A twin caster hangs under a truck's rear suspension, between two steel arms whose inner faces are 236 mm apart. Design the seat that joins them, 100 a year. The caster's flange is 136 mm square and 10 mm thick, has four holes on a 104 mm square, and meets the seat 225 mm above the floor, midway between the arms. M12 × 25 bolts enter from below, as the space above must stay free for the suspension's travel. The caster pushes up with about 5 kN.

The bolts can only come from below and nothing may stand on top, so the seat itself carries the threads. The flange uses 10 mm of each 25 mm bolt and leaves 15 mm, more than one diameter. A plate 20 mm thick takes that length without the bolt coming through.

That thickness is more than the bending asks for. With 5 kN in the middle of a 236 mm span, the moment is 5 × 236 / 4 = 295 N m. On a plate 160 mm wide it gives 28 MPa.

The plate is a plain rectangle, 236 × 160 × 20 mm, that fits between the arms and is welded along both ends. Its 160 mm width supports the whole flange with 12 mm to spare on each side and gives the welds their length. It is laser-cut from S355, then drilled and tapped.

The model, in OpenSCAD:

```openscad
// Caster plate, drawn in its place in the truck: x runs to the rear from the load axle, y to the right from the truck's middle, z up from the floor.

$fn = 96;

SIDES = [-1, 1];
LINK_T = 20;
ARMS_X = [1322, 1578];
CASTER_AT = [1450, 340];
CASTER_TOP = 225;
CASTER_BOLTS = 52;
eps = 0.01;

module block(x0, x1, y0, y1, z0, z1) {
    translate([x0, y0, z0])
        cube([x1 - x0, y1 - y0, z1 - z0]);
}

// Holes from each place down its z axis.
module drill(d, depth) {
    translate([0, 0, -depth - eps])
        cylinder(d = d, h = depth + 2 * eps);
}

module four(a, b) {
    for (s = SIDES, t = SIDES)
        translate([s * a, t * b, 0])
            children();
}

module caster_plate() {
    difference() {
        block(ARMS_X[0] + LINK_T / 2, ARMS_X[1] - LINK_T / 2, CASTER_AT[1] - 80, CASTER_AT[1] + 80, CASTER_TOP, CASTER_TOP + 20);
        translate([CASTER_AT[0], CASTER_AT[1], CASTER_TOP + 20])
            four(CASTER_BOLTS, CASTER_BOLTS)
                drill(12, 20);
    }
}

caster_plate();
```
